A thin cast link of a robot arm needs a precise metal end that the shoulder's drive module can be screwed to. The datum is the link's end face, 129 mm across, with a 123 mm bore 20.5 mm deep. Two round keys, 3 mm thick and 8 mm long, lie half in that bore at 90° and 240°. A groove 3 mm wide and 0.6 mm deep runs round the bore, 3 mm in from the datum. The module seats 3.5 mm outside the datum with twelve M4 screws on a 110 mm circle from 15°, and a 4 mm dowel at 180° sets its angle. Its motor end reaches into the link; it is 101 mm across, with a 101.9 mm centring land in the first 10.5 mm. Up to 157 N m passes through, as twist or as tilt, and so does the motor's heat. The rim stays visible. 100 a year.

The part needs threads, a true centring bore and good heat flow, so it is turned from 6061-T6 and anodised. The spigot is masked from the anodising, on which epoxy holds poorly once it is sealed, and is etched before bonding.

Its 122.8 mm spigot goes 20 mm into the link and leaves 0.1 mm all round for epoxy. Less its groove, the bond has about 6,560 mm², so 157 N m of twist gives 157,000 / 61.4 / 6,560 = 0.4 MPa. The same moment as tilt peaks at twice that, 0.8 MPa; structural epoxy on etched aluminium holds over 10 MPa. The groove, 3 mm wide, faces the one in the link, and the epoxy that fills both locks the part endwise. Two flutes slide over the keys and widen toward the inner end, to find them easily.

A 3.5 mm rim sets the depth and shows as a band, 0.3 mm proud of the link all round. The threaded ring is 12 mm deep with a 102 mm bore, which centres the module's land. Behind it the bore opens to 118 mm to save weight.

The model, in FreeCAD:

```python
"""Socket 25. Bonded in the end of a link's shell, it takes the module. Its rim shows as a pale band.
z runs out of the link: the link's end face lies at z = -12.5, and the module seats at z = -9."""

import math
import FreeCAD as App
import Part
from FreeCAD import Vector

SEAT_WALL = 3
BOND_LINE = 0.1
KEY_D, KEY_TURNS = 3, (90, 240)  # two round keys clock each insert, in one position only
KEY_RUN, KEY_LEAD_D, KEY_LEAD_OFF = 12, 5, 0.8  # beyond this run, a spigot's flute opens out to a lead-in
LOCK_AT, LOCK_W, LOCK_DEPTH = 3, 3, 0.6  # facing grooves in seat and spigot, in which the epoxy sets to a locking ring
shell_d, ring_w, band = 129, 25, 3.5
lap, socket_t, screw = 20, 12, 4  # inserts
body_d, mount_pcd = 101, 110  # housings
dowel_d, dowel_len, dowel_out = 4, 10, 4  # ISO 8734
MOUNT_SCREWS = 12
MOUNT_TURN = 15
DOWEL_TURN = 180
FINE = 0.02
EDGE = 0.5

end = ring_w / 2  # the shells end at +end and -end
seat_d = shell_d - 2 * SEAT_WALL
mount_z = band - end
socket_d = body_d + 1  # board, brake and tie screws pass through it freely

DOWN = Vector(0, 0, -1)


def polar(radius, degrees, z=0):
    return Vector(radius * math.cos(math.radians(degrees)), radius * math.sin(math.radians(degrees)), z)


def corners(outline):
    """An outline of (diameter, z) or (diameter, z, chamfer) as plain points (radius, z)."""
    plain, points = [(p[0] / 2, p[1]) for p in outline], []
    for k, (here, given) in enumerate(zip(plain, outline)):
        if len(given) == 2:
            points.append(here)
            continue
        for other in (plain[k - 1], plain[(k + 1) % len(plain)]):
            points.append(tuple(a + (b - a) * given[2] / math.dist(here, other) for a, b in zip(here, other)))
    return points


def half_section(outline):
    """The face that a turned piece is revolved from."""
    points = [Vector(r, 0, z) for r, z in corners(outline)]
    return Part.Face(Part.makePolygon(points + points[:1]))


def socket_outline():
    low, spigot, step = -end - lap, seat_d - 2 * BOND_LINE, mount_z - socket_t
    lock_d, lock_top = spigot - 2 * LOCK_DEPTH, -end - LOCK_AT
    return [(seat_d - 5, low, EDGE), (spigot, low, EDGE),
            (spigot, lock_top - LOCK_W), (lock_d, lock_top - LOCK_W), (lock_d, lock_top), (spigot, lock_top),
            (spigot, -end), (shell_d + 0.6, -end, 0.3), (shell_d + 0.6, mount_z, 0.3),
            (socket_d, mount_z, EDGE), (socket_d, step, EDGE), (seat_d - 5, step)]


def key_flutes():
    """The flutes of the spigot, with their lead-ins."""
    flutes = []
    for turn in KEY_TURNS:
        flutes.append(Part.makeCylinder(KEY_D / 2, lap, polar(seat_d / 2 - FINE, turn, -end), DOWN))
        flutes.append(Part.makeCylinder(KEY_LEAD_D / 2, lap, polar(seat_d / 2 + KEY_LEAD_OFF, turn, -end - KEY_RUN), DOWN))
    return flutes


def socket_holes():
    """Threads through the flange for the module's screws, and a blind hole that a dowel is pressed into."""
    holes = [Part.makeCylinder(screw / 2, socket_t + 1, polar(mount_pcd / 2, MOUNT_TURN + 360 * k / MOUNT_SCREWS, mount_z), DOWN)
             for k in range(MOUNT_SCREWS)]
    place, depth = polar(mount_pcd / 2, DOWEL_TURN, mount_z), dowel_len - dowel_out + 1
    holes.append(Part.makeCylinder((dowel_d - FINE) / 2, depth, place, DOWN))
    holes.append(Part.makeCylinder((dowel_d - 0.2) / 2, depth + 1, place, DOWN))
    return holes


socket = half_section(socket_outline()).revolve(Vector(0, 0, 0), Vector(0, 0, 1), 360)
for tool in key_flutes() + socket_holes():
    socket = socket.cut(tool)

result = socket.removeSplitter()
Part.show(result)
```
